A cleaning robot rests its nose on one small trailing roller, which must turn freely, swivel easily and leave no marks on parquet.

- Axle: a fixed steel pin of 3 mm diameter, 10 mm above the floor. The roller turns on it without a separate bearing.
- The fork's pocket is 23 mm wide along the axle and 21.6 mm from front to back at its mouth, with corners rounded 5 mm. It narrows upward by 1° a side. Its roof is 11.5 mm above the axle.
- The robot drives at 0.28 m/s and swivels the caster through 180° whenever it reverses.
- Load: normally a few newtons; 32 N when the nose drops off a door bar.
- Hair, grit and water get in. No grease.
- Quantity: 50,000 a year.

With a floor 10 mm below the axle, the roller is about 20 mm across at its crown. It turns at 0.28 / (π × 0.02) = 4.5 revolutions a second, slow enough for PA6 to run dry on a steel pin. PA6 is also tough and doesn't mark wood.

The shape is a barrel, 22 mm long, that falls to 14 mm at its ends. Only the crown touches the floor, so the roller scrubs little when the caster swivels. The rounded ends also clear the pocket's corners, and at least 0.3 mm stays free at each side, where the pocket narrows.

It is injection moulded and parted at the crown. The bore widens from 3.2 mm in the middle to 3.44 mm at both ends, so each mould half draws its own core. A ring-shaped pocket from each end leaves a hub, a rim and a 2 mm web, which cuts the thickest section from 8.3 mm to 4.4 mm. What remains is the rim at the crown, over twice as thick as the web, so it can still sink there and lose its roundness. The pockets can't widen inward to thin it, because their cores must draw. The crown's roundness must therefore be measured on the first mouldings.

CAD program (build123d, mm):

```python
"""Caster roller, stood on end: its axle lies along z, and its crown at z = 0."""

import math
from build123d import *

DRAFT = 1.0
SIDES = (1, -1)  # the roller's upper and lower end
CASTER_D = 20
CASTER_W = 22


def disc(d, *places):
    with BuildSketch() as sketch:
        with Locations(*(places or [(0, 0)])):
            Circle(d / 2)
    return sketch.sketch


def rounded(outline, *corners):
    """The outline with the corner nearest each (x, y, radius) rounded."""
    with BuildSketch() as sketch:
        add(outline)
        for x, y, r in corners:
            fillet(sketch.vertices().sort_by_distance((x, y, 0))[0], r)
    return sketch.sketch


def poly(*points):
    """A polygon; a third number rounds that corner."""
    flat = [p[:2] for p in points]
    clockwise = sum(a[0] * b[1] - b[0] * a[1] for a, b in zip(flat, flat[1:] + flat[:1])) < 0
    with BuildSketch() as sketch:
        Polygon(*(flat[::-1] if clockwise else flat), align=None)
    return rounded(sketch.sketch, *(p for p in points if len(p) == 3))


def edges_at(edges, level, on=Plane.XY):
    """Those that lie so far from the plane."""
    return [edge for edge in edges if all(abs(on.to_local_coords(edge @ k).Z - level) < 0.001 for k in (0, 0.5, 1))]


def tapered(sketch, start, end, draft=DRAFT, on=Plane.XY, r=0):
    """The sketch, true to size at start, extruded to end; it narrows on the way by the draft, and r rounds its edges at the end."""
    way = on.z_dir * math.copysign(1, end - start)
    solids = extrude(on.offset(start) * sketch, abs(end - start), dir=way, mode=Mode.PRIVATE).solids()
    if draft:
        neutral = Plane(on.offset(start).origin, z_dir=way)
        solids = [s.draft([f for f in s.faces() if abs(f.normal_at().dot(way)) < 0.01], neutral, draft) for s in solids]
    if r:
        solids = [s.fillet(r, edges_at(s.edges(), end, on)) for s in solids]
    return Part(solids)


def pocket(sketch, mouth, floor, draft=DRAFT, on=Plane.XY, r=0):
    add(tapered(sketch, mouth, floor, draft, on, r), mode=Mode.SUBTRACT)


def spun(*profile, at=(0, 0)):
    """The profile (radius, z) revolved about an upright axis."""
    return Pos(*at) * revolve(Plane.XZ * poly(*profile), Axis.Z, mode=Mode.PRIVATE)


half, r = CASTER_W / 2, CASTER_D / 2
with BuildPart() as roller:
    add(spun((1.6, 0), (1.72, -half), (r - 3, -half, 1), (r + 0.35, 0, 9), (r - 3, half, 1), (1.72, half)))
    for side in SIDES:
        pocket(disc(2 * r - 8.6) - disc(6), side * half, side * 1)

result = roller.part
```
